A hand-worked bench machine presses insulating film on to battery cells with a rubber-covered roller. This standing axle carries the roller. Distances run from the roller's middle.

- Two 688 ball bearings (8 x 16 x 5 mm, inner ring 10.6 mm outside) lie at 157 to 162 mm each way, tight in seats at the ends of a tube of 14 mm bore. They go on last, with 0.2 mm of end float a side.
- Each end floats 1.5 mm up and down in a round-ended blind slot, 8.1 mm wide and 11.1 mm high, from 163.95 to 176.95 mm.
- At 171.95 mm a spring (6.4 mm across, 34 mm free, 2.65 N/mm) presses each end down with 25 N at mid-float. Its top is held 26.5 mm above the axis.
- An oversize cell lifts the roller with 250 N against the slots' tops.
- No copper or zinc above the cells.
- 60 a year.

The axle must stand still, float at both ends and bear 250 N. It is turned and ground from stainless 303, which cuts freely and needs no plating, and is then passivated.

The middle is 10 mm thick. It passes through the 14 mm tube, and its shoulders, at 156.8 mm, touch only the 10.6 mm inner rings. The ends are 7.99 mm, so the bearings slide on and the slots let the axle rise. They stop 0.5 mm short of the slots' floors.

Each end has a milled flat 2 mm above the axis: at 25 N the spring is 34 − 25 / 2.65 = 24.6 mm long, and its top is at 26.5 mm. The flat is 6.9 mm wide, so the whole end coil rests on it. It starts 4 mm inside the slot, which leaves a full round to meet the slot's top. Even if a central jam were held at the springs, the ends would see only 125 × 12.45 / 50 = 31 MPa.

The model, in build123d:

```python
"""Roller axle. It lies along Z, with the roller's middle at the origin; Y is up."""

from types import SimpleNamespace as Sizes
from build123d import *

SLIDE_PLAY = 0.1
END_PLAY = 0.5
INSIDE = 189
CORE_L = 324
AXLE_D = 10
PRESS_BEARING = Sizes(bore=8, d=16, w=5, ring=10.6)  # ISO 15, 688
RING_PLAY = 0.01
RING_FLOAT = 0.2
BLOCK_T = 25
FLOAT_DEEP = 13
AXLE_FLAT = 2
PLUG_M = 8
PLUG_IN = 8
BLOCK_Y = INSIDE - BLOCK_T - SLIDE_PLAY / 2
FLAT_FROM, AXLE_END = BLOCK_Y + PLUG_IN - PLUG_M / 2, BLOCK_Y + FLOAT_DEEP - END_PLAY
SHAFT_EDGE = 0.5
SIDES = (-1, 1)


def stepped_shaft(steps):
    """Alike at both ends; each step is a diameter and how far it reaches from the middle."""
    with BuildPart() as shaft:
        for d, reach in steps:
            Cylinder(d / 2, 2 * reach)
        ends = shaft.edges().filter_by(GeomType.CIRCLE).sort_by(Axis.Z)
        chamfer([ends[0], ends[-1]], SHAFT_EDGE)
    return shaft.part


AXLE_STEPS = [(AXLE_D, CORE_L / 2 - PRESS_BEARING.w - RING_FLOAT), (PRESS_BEARING.bore - RING_PLAY, AXLE_END)]

with BuildPart() as axle:
    add(stepped_shaft(AXLE_STEPS))
    with Locations(*[(0, AXLE_FLAT, s * AXLE_END) for s in SIDES]):
        Box(AXLE_D, AXLE_D, 2 * (AXLE_END - FLAT_FROM), align=(Align.CENTER, Align.MIN, Align.CENTER), mode=Mode.SUBTRACT)

result = axle.part
```
